A thin aluminium tube carries wiring through the arm's wrist joints, and its free end needs a steady. Please design the bearing ring for it. The same ring must centre the encoder's read board on the tube.

Heights are from the underside of the plate that holds the ring:
- plate, 1.5 mm thick, with a reamed 16 mm hole
- read board under it, from −1 to 0, with a hole of 16.14 mm
- tube, 10.8 mm across, coming from below and ending at 2.5
- rubber grommet above, 9 to 14 mm across, its underside at 3.1

The tube turns at up to 30 rpm, back and forth, with only the cables' drag on it. No lubricant is allowed so near the encoder. It gets as warm as 65 °C and must never bind. The ring goes into the plate from above. Three go into each machine, 900 a year.

Acetal runs dry on aluminium at this speed, and the ring is a simple turned part from acetal tube.

Its spigot is 16.1 mm across, a press of 0.1 mm in the plate. It reaches 1 mm below the plate and so passes through the read board too. One diameter then centres both on the tube, with 0.04 mm of play at the board.

The press closes the bore by about 0.1 mm, and acetal grows inward when it warms while the plate holds it. I therefore turn the bore to 11.0 mm. Fitted, that leaves about 0.1 mm of play on the 10.8 mm tube.

A flange 19 mm across rests on the plate and stops the press at the right depth. It ends at 3.1 mm, right under the grommet, which shuts the ring in if the press relaxes. Chamfers of 0.3 mm lead the tube into the bore and the spigot into the plate.

The part in CadQuery (millimetres):

```python
"""Small support ring."""

import cadquery as cq

tube_d = 12
PLASTIC_PRESS = 0.1
SUPPORT_PLAY = 0.1  # of the cable tube in its acetal ring, which grows inward when warm
EDGE_LIP = 1.4
READER_T = 1
PLATE_T = 1.5
SPACER_H = 3
tube_end = tube_d - 1.2
ring_seat = tube_d + 4

bore, seat, top = tube_end + SUPPORT_PLAY + PLASTIC_PRESS, ring_seat + PLASTIC_PRESS, PLATE_T + SPACER_H - EDGE_LIP

result = (
    cq.Workplane("XZ")
    .polyline([
        (bore / 2, -READER_T),
        (seat / 2, -READER_T),
        (seat / 2, PLATE_T),
        ((ring_seat + 3) / 2, PLATE_T),
        ((ring_seat + 3) / 2, top),
        (bore / 2, top),
    ])
    .close()
    .revolve(360, (0, 0, 0), (0, 1, 0))
    .faces("<Z")
    .edges()
    .chamfer(0.3)
)
```
